This plate joins a mobile robot's cabinet to its chassis. Datum: the plate's centre, x across, y toward the rear, in mm.

Below: four posts with M10 threads at (±175, ±345).

Above:
- two frame bars, 40 wide and 8 thick, at x = ±230, with 9 mm holes at y = -365, -100, 130 and 333
- standoffs with M5 studs, 6 long, at x = ±185, y = -315, -95, 135 and 315
- sheet brackets with 4.5 mm holes at (±261.5, -300), (±261.5, 290) and (±150, ±446.5)
- a cable harness up to 60 mm thick, passing through at (0, -40)

Stay inside the cabinet's outline, 550 x 920 with 40 mm corners. The arm stands at y = 340. With the arm stretched sideways, one frame bar presses down with 850 N. Everything above must be fitted from above, as the underside is closed off. 60 a year.

The frame bars stand 55 mm outside the posts, so the plate works in bending: 850 N x 55 mm = 47 N m. The arm stands level with the rear posts, so one of them may take nearly all of this. If only 100 mm of plate helps there, less the 11 mm bolt hole, 8 mm thickness gives 950 mm³ and about 49 MPa. That is low for 5052-H32, which yields at about 190 MPa.

The same 8 mm gives the M8 threads one diameter of engagement. All 24 fixings for frame, standoffs and brackets are threads in the plate, so no nut is needed below. Only the four post bolts pass through.

The outline is 547 x 917 mm with 38.5 mm corners, 1.5 mm inside the cabinet all round. The harness gets a 70 mm hole, which leaves room for a rubber grommet.

It is one flat laser-cut piece, tapped and powder-coated.

The model, in build123d:

```python
"""Top plate. x and y start at its centre, z at the floor: the plate lies from z = 287 to 295."""

from build123d import *

CLEAR = {2.5: 2.9, 3: 3.4, 4: 4.5, 5: 5.5, 6: 6.6, 8: 9, 10: 11}
POST_X = 175
POST_Y = 345
HARNESS_Y = -40
HARNESS_D = 70
CAB_W = 550
CAB_L = 920
CAB_R = 40
SKIN_T = 1.5
TOP_PLATE_Z = 287
TOP_PLATE_T = 8
FRAME_X = 230
SOLE_BOLTS = (-365, -100, 130, 333)
LUG_HOLE = 12
TRAY_HOLES = ((-185, 185), (-315, -95, 135, 315))
FRAME_Z = TOP_PLATE_Z + TOP_PLATE_T
DOWN = (Align.CENTER, Align.CENTER, Align.MAX)
HALF_TURN = Rot(0, 0, 180)


def grid(xs, ys, z, turn=Location()):
    return [Pos(x, y, z) * turn for x in xs for y in ys]


def both(value):
    return (-value, value)


def drill(places, d, depth):
    with Locations(places):
        Cylinder(d / 2, depth, align=DOWN, mode=Mode.SUBTRACT)


INSIDE_X, INSIDE_Y = CAB_W / 2 - SKIN_T, CAB_L / 2 - SKIN_T


def lug_places(side_y, end_x, z):
    """Four brackets inside a skin that is drawn at the front; each one's x points away from the skin."""
    return [Pos(INSIDE_X, side_y, z) * HALF_TURN, Pos(-INSIDE_X, side_y, z), *(Pos(x, -INSIDE_Y, z) * Rot(0, 0, 90) for x in both(end_x))]


SKIN_FEET = [lug_places(-300, 150, FRAME_Z), [HALF_TURN * at for at in lug_places(-290, 150, FRAME_Z)]]


def lug_holes(lugs, z):
    return [at * Pos(LUG_HOLE, 0, z) for at in lugs]


def post_bolts(z):
    return grid(both(POST_X), both(POST_Y), z)


with BuildPart() as plate:
    with BuildSketch(Plane.XY.offset(TOP_PLATE_Z)):
        RectangleRounded(CAB_W - 3, CAB_L - 3, CAB_R - 1.5)
    extrude(amount=TOP_PLATE_T)
    drill([Pos(0, HARNESS_Y, FRAME_Z)], HARNESS_D, TOP_PLATE_T)
    drill(post_bolts(FRAME_Z), CLEAR[10], TOP_PLATE_T)
    drill(grid(both(FRAME_X), SOLE_BOLTS, FRAME_Z), 8, TOP_PLATE_T)
    drill(grid(*TRAY_HOLES, FRAME_Z), 5, TOP_PLATE_T)
    drill(lug_holes(SKIN_FEET[0] + SKIN_FEET[1], 0), 4, TOP_PLATE_T)

result = plate.part
```
